A scooter-like robot has a handlebar on top of a leaning column. This part joins the two. Datum: centre of the column's 40 mm round top face; x across, y toward the rider along that face, z along the column, which leans 8 degrees toward the rider.

- Top face: four M5 threads, 12 apart in x and 25 in y, round a 28 × 14 cable slot, long in x, that must stay open.
- Handlebar: steel tube, 22 × 2, parallel to x, its axis at y = 101.4, z = 81.2. It is never parted from this piece.
- The piece leaves a housing through an opening 62 wide.
- A visitor leans on one grip: 150 N straight down, 249 from the middle.
- Hands can reach it.
- 20 a year, indoors.

Leaning on one grip mostly twists this piece: 150 N × 249 mm is 37 N m, with 14 N m of bending where it leaves the column's face. One strip of S235, 44 wide and 8 thick, takes both. Twist gives 45 MPa of shear and bending 29 MPa, together some 85 MPa against a yield of 235. At 44 wide it passes the 62 opening with 9 on each side.

It is laser-cut and bent once, by 39 degrees at a 10 mm inside radius. That angle lays the upper leg tangent under the bar, so the tube rests on the flat while it is welded. The leg runs 16 mm beyond the line of contact, to give the rear weld a footing.

The foot repeats the column's 28 × 14 slot and has four 5.5 mm holes. Tumbling breaks the edges for hands.

CAD program (CadQuery, mm):

```python
"""Stem. Bent so that the bar lies on it."""

import math
import cadquery as cq

BAR_Y = -250
BAR_Z = 1078
BAR_D = 22
COLUMN_Y, COLUMN_Z, COLUMN_LEAN = -480, 170, 8
FREE = {2: 2.4, 3: 3.4, 4: 4.5, 5: 5.5, 6: 6.6, 8: 9}  # clearance holes
COLUMN_L = 844
PLUG_HEAD = 6
PLUG_SLOT = (28, 14)
PLUG_SCREWS = (12, 25)
STEM_W, STEM_T, STEM_BEND, STEM_TOE, STEM_HEEL, STEM_OVER = 44, 8, 10, 22, 30, 16


def sin(a):
    return math.sin(math.radians(a))


def cos(a):
    return math.cos(math.radians(a))


def tan(a):
    return math.tan(math.radians(a))


ON_COLUMN = cq.Location((0, COLUMN_Y, COLUMN_Z), (1, 0, 0), -COLUMN_LEAN)
ON_STEM = ON_COLUMN * cq.Location((0, 0, COLUMN_L + PLUG_HEAD))

t = STEM_T
_, bar_y, bar_z = (ON_STEM.inverse * cq.Location((0, BAR_Y, BAR_Z))).toTuple()[0]
dy, dz = bar_y - STEM_HEEL, bar_z - t / 2
lift = math.degrees(math.asin((BAR_D + t) / 2 / math.hypot(dy, dz)))
angle, length = math.degrees(math.atan2(dz, dy)) - lift, math.hypot(dy, dz) * cos(lift) + STEM_OVER

# the bend starts at bend_y and turns about (bend_y, bend_z)
bend_y = STEM_HEEL - (STEM_BEND + t / 2) * tan(angle / 2)
bend_z = t + STEM_BEND
outer, inner = [(bend_y + r * sin(angle), bend_z - r * cos(angle)) for r in (STEM_BEND + t, STEM_BEND)]
end_y, end_z = STEM_HEEL + length * cos(angle), t / 2 + length * sin(angle)

stem = (
    cq.Workplane("YZ")
    .moveTo(-STEM_TOE, 0)
    .lineTo(bend_y, 0)
    .tangentArcPoint(outer, relative=False)
    .lineTo(end_y + t / 2 * sin(angle), end_z - t / 2 * cos(angle))
    .lineTo(end_y - t / 2 * sin(angle), end_z + t / 2 * cos(angle))
    .lineTo(*inner)
    .tangentArcPoint((bend_y, t), relative=False)
    .lineTo(-STEM_TOE, t)
    .close()
    .extrude(STEM_W / 2, both=True)
)
openings = (
    cq.Workplane("XY")
    .slot2D(*PLUG_SLOT)
    .rarray(*PLUG_SCREWS, 2, 2)
    .circle(FREE[5] / 2)
    .extrude(t)
)

result = stem.cut(openings)
```
